Along each long side of an accelerator module runs a row of voltage regulators, 88 mm long and 5 mm wide. Their heat must cross to a flat aluminium land above them. The gap is anywhere from 1.3 to 1.8 mm, since regulators differ in height.

The land's flat face is about 7.7 mm wide. Driver holes of 8.2 mm break through it, centred 51 mm either side of the row's middle, and must stay open. Whatever fills the gap may push back with only some 25 N, because that force is taken from the processor's clamp. It must stay on the land while the plate is carried upright, and it is replaced at each service. Two go on a plate: 40,000 a year.

A gap that varies by 0.5 mm with little force calls for something very soft. The pad is ceramic-filled silicone gel of about 20 Shore 00, 2 mm thick, so it is squeezed by 0.2 mm at the widest gap and 0.7 mm at the narrowest. It always touches. The force is expected near 23 N and still has to be tested at the narrow end.

It is 88 x 5 mm, like the row it serves. Each end stops 2.9 mm short of the driver's hole, and the width lies within the land's flat.

The gel's own tack holds it to the aluminium, so there is no glue to scrape off at service. A steel-rule die cuts it from sheet, with 1 mm corner radii.

The model, in CadQuery:

```python
"""Side pad."""

import cadquery as cq

PAD_T = 2
PAD_R = 1
SIDE_PAD = (88, 5)
size = SIDE_PAD
thickness = PAD_T
radius = PAD_R

result = (
    cq.Workplane("XY")
    .rect(*size)
    .extrude(thickness)
    .edges("|Z")
    .fillet(radius)
)
```
